Front cover of the gearbox that turns a crawler's measuring head. 12 a year, in wet pipe. Origin: output axis at the gear case's back; z forward, y up; mm.

- Case rim at z 26: M4 at (0, 92), (±35, 46), (±57, 0), (±32, -45); 3 mm dowels at (9, 91) and (-23.5, -49). M5 bolts pass at (±59, 13).
- Output shaft: bearing 35 x 47 x 7 from z 28 to 35, seal 38 x 52 x 7 in front of it. The shaft's flange, 85 across, begins at z 43.5.
- Pinion at (0, 60): its hub ends in a bearing 20 x 32 x 7, z 27 to 34.
- The head can push back with 1,700 N, which this cover takes through the larger bearing.
- 35 N m at a 45 mm gear radius: 780 N between the gears.

The cover holds one bearing of each shaft, so their distance sets the gear mesh. It is milled from a block of aluminium, and the front bearing and seal seats are bored with the dowel holes, which place it on the case.

End thrust sets the main seat. Behind the large bearing a 2 mm shoulder remains, with a 43 mm hole. It is sheared over π x 47 x 2 = 295 mm², so 1,700 N gives 6 MPa.

A ring 85 mm across surrounds bearing and seal and ends at z 43, 0.5 mm behind the flange. The narrow gap keeps coarse dirt off the lip.

The pinion's bearing sits in a blind pocket, closed by a dome, so no second seal is needed there. Its seat ends at z 34.5, 0.5 mm beyond the bearing. A seat that ended with the bearing at z 34 would leave no end play: with the pinion's hub 0.1 mm too far forward, the cover's screws would squeeze the bearing against it, or the cover would stand off the rim.

Elsewhere the plate is only 6 mm thick. Ribs 4 mm wide and 7 mm high run out from the ring and stiffen it against thrust and tilting.

The part in build123d (millimetres):

```python
"""Case cover."""

import math
from functools import cache
from build123d import *

CLEAR = {3: 3.4, 4: 4.5, 5: 5.5, 6: 6.6, 8: 9, 10: 10.5}
BEARINGS = {"688": (8, 16, 5), "6000": (10, 26, 8), "6001": (12, 28, 8), "6802": (15, 24, 5), "6804": (20, 32, 7), "6805": (25, 37, 7), "6807": (35, 47, 7), "6902": (15, 28, 7)}  # all 2RS, clearance C3
LEAD_IN = 0.5  # chamfer of seats and shaft ends
SEAL_GRIP = 0.005
HOUSING = {size: round(outside - (0.015 if size == "6001" else 0.005), 3) for size, (_, outside, _) in BEARINGS.items()}  # K7, and N7 where the outer ring turns
LOBE = 60
CASE_T = 26
COVER_T = 6
RING_H = 43
RING_D = 85
CASE_SCREWS = [(0, 92), (-35, 46), (35, 46), (-57, 0), (57, 0), (-32, -45), (32, -45)]
CASE_DOWELS = [(9, 91), (-23.5, -49)]
CASE_EARS = [(-59, 13), (59, 13)]
FLANGE_SEAL, THRUST_Z = (38, 52, 7), CASE_T + 2 + BEARINGS["6807"][2]  # the seal runs on the shoulder that takes the tool's thrust to the front bearing
PINION_HUB = (15, 22)
ROTARY_GEAR_Z = 12
X, Y, Z = Vector(1, 0, 0), Vector(0, 1, 0), Vector(0, 0, 1)


def polar(r, degrees, u=0, v=0):
    return u + r * math.cos(math.radians(degrees)), v + r * math.sin(math.radians(degrees))


def at(point, way=Z, x=None):
    """A place whose z axis points along way."""
    return Location(Plane(origin=point, z_dir=way, x_dir=x or (Y if abs(Vector(way).X) > 0.9 else X)))


def seats(way, level, spots):
    """Places on the face that looks along way, at that coordinate; spots are its other two coordinates."""
    axis = max(range(3), key=lambda i: abs(tuple(way)[i]))
    return [at((*spot[:axis], level, *spot[axis:]), way) for spot in spots]


def rect(u0, u1, v0, v1, r=0):
    with BuildSketch() as sketch:
        with Locations(((u0 + u1) / 2, (v0 + v1) / 2)):
            RectangleRounded(abs(u1 - u0), abs(v1 - v0), r) if r else Rectangle(abs(u1 - u0), abs(v1 - v0))
    return sketch.sketch


def disc(d, *spots):
    with BuildSketch() as sketch:
        with Locations(*(spots or [(0, 0)])):
            Circle(d / 2)
    return sketch.sketch


def slot(a, b, width):
    with BuildSketch() as sketch:
        with Locations(((a[0] + b[0]) / 2, (a[1] + b[1]) / 2)):
            SlotCenterToCenter(math.dist(a, b), width, rotation=math.degrees(math.atan2(b[1] - a[1], b[0] - a[0])))
    return sketch.sketch


def outline(*corners):
    """A polygon; a third number rounds that corner."""
    points = [c[:2] for c in corners]
    turn = sum(a[0] * b[1] - a[1] * b[0] for a, b in zip(points, points[1:] + points[:1]))
    face = Face(Wire.make_polygon(points if turn > 0 else points[::-1]))
    for u, v, r in (c for c in corners if len(c) == 3):
        face = face.fillet_2d(r, [face.vertices().sort_by_distance((u, v, 0))[0]])
    return Sketch([face])


def mirrored(*half):
    """A polygon that is symmetric about u = 0, from its corners at u > 0."""
    return outline(*half, *((-c[0], *c[1:]) for c in half[::-1]))


def blended(sketch, r):
    """The sketch with its inside corners rounded for a cutter."""
    face = sketch.faces()[0]
    ring = lambda v: sum(face.is_inside((*polar(0.2, a + 1, v.X, v.Y), 0)) for a in range(0, 360, 10))
    return Sketch([face.fillet_2d(r, [v for v in face.outer_wire().vertices() if ring(v) > 19])])


def pad(sketch, axis, start, end, mode=Mode.ADD):
    """Extrudes a sketch along an axis. Its u and v are the other two axes, in the order x, y, z."""
    plane = Plane.YZ.offset(start) if axis == X else Plane.XZ.offset(-start) if axis == Y else Plane.XY.offset(start)
    extrude(plane * sketch, amount=abs(end - start), dir=axis * math.copysign(1, end - start), mode=mode)


def section(*corners):
    """Half the section of a round piece, from (diameter, z); a third number chamfers that corner."""
    points, spots = [], [Vector(c[0] / 2, c[1]) for c in corners]
    for k, c in enumerate(corners):
        near = (spots[k - 1], spots[(k + 1) % len(spots)])
        points += [spots[k] + (n - spots[k]).normalized() * c[2] for n in near] if len(c) == 3 else [spots[k]]
    return Plane.XZ * outline(*((p.X, p.Y) for p in points))


def sunk(places, *corners):
    """Cuts a round hole of that section, which runs down from z = 0, at each place."""
    tool = Solid.revolve(section((0, 0), *corners, (0, corners[-1][1])).face(), 360, Axis.Z)
    with Locations(*places):
        add(tool, mode=Mode.SUBTRACT)


def drill(places, d, depth):
    sunk(places, (d, 0), (d, -depth))


def seat(places, d, depth):
    """A reamed or bored seat with a lead-in."""
    sunk(places, (d + 2 * LEAD_IN, 0), (d, -LEAD_IN), (d, -depth))


def bearing_seat(places, size, depth=None):
    seat(places, HOUSING[size], depth or BEARINGS[size][2])


def seal_seat(places, seal, depth):
    seat(places, seal[1] - SEAL_GRIP, depth)


@cache
def pear():
    lean = math.degrees(math.asin((53 - 38) / LOBE))
    flank = mirrored(polar(53, lean), polar(38, lean, 0, LOBE))
    ears = mirrored((63.5, -7.5, 7), (67.5, 20.5, 7))
    left, right = (slot(CASE_SCREWS[5 + k], (CASE_DOWELS[1][0] * (1 - 2 * k), CASE_DOWELS[1][1]), 12) for k in (0, 1))
    return blended(disc(106) + disc(76, (0, LOBE)) + flank + ears + left + right, 5)


@cache
def make_case_cover():
    top = CASE_T + COVER_T
    ribs = disc(RING_D) + disc(46, (0, LOBE))
    for a in (0, 45, 135, 180, 205, 270, 335):
        ribs += Rot(0, 0, a) * rect(30, 51, -2, 2)
    with BuildPart() as p:
        pad(pear(), Z, CASE_T, top)
        pad(blended(ribs, 2.6), Z, top, top + 7)
        pad(disc(RING_D), Z, top, RING_H)
        pad(blended(disc(RING_D) + rect(-2, 2, 30, LOBE) + disc(22, (0, LOBE + 1)), 2.6), Z, top, top + 9)
        pad(disc(22, (0, LOBE + 1)), Z, top, top + 12)
        chamfer(faces().sort_by(Axis.Z)[-1].edges(), 1.5)
        seal_seat([at((0, 0, RING_H))], FLANGE_SEAL, RING_H - THRUST_Z)
        bearing_seat([at((0, 0, THRUST_Z))], "6807")
        drill([at((0, 0, top))], 43, COVER_T)
        bearing_seat([at((0, LOBE, CASE_T), -Z)], "6804", ROTARY_GEAR_Z + PINION_HUB[1] - CASE_T + 0.5)  # for the pinion's hub; the bearing stays 0.5 off the seat's floor
        drill([at((0, LOBE, CASE_T), -Z)], 28, 10)
        drill(seats(Z, top, CASE_SCREWS), CLEAR[4], COVER_T)
        drill(seats(Z, top, CASE_DOWELS), 3.02, COVER_T)
        drill(seats(Z, top, CASE_EARS), CLEAR[5], COVER_T)
    return p.part


result = make_case_cover()
```
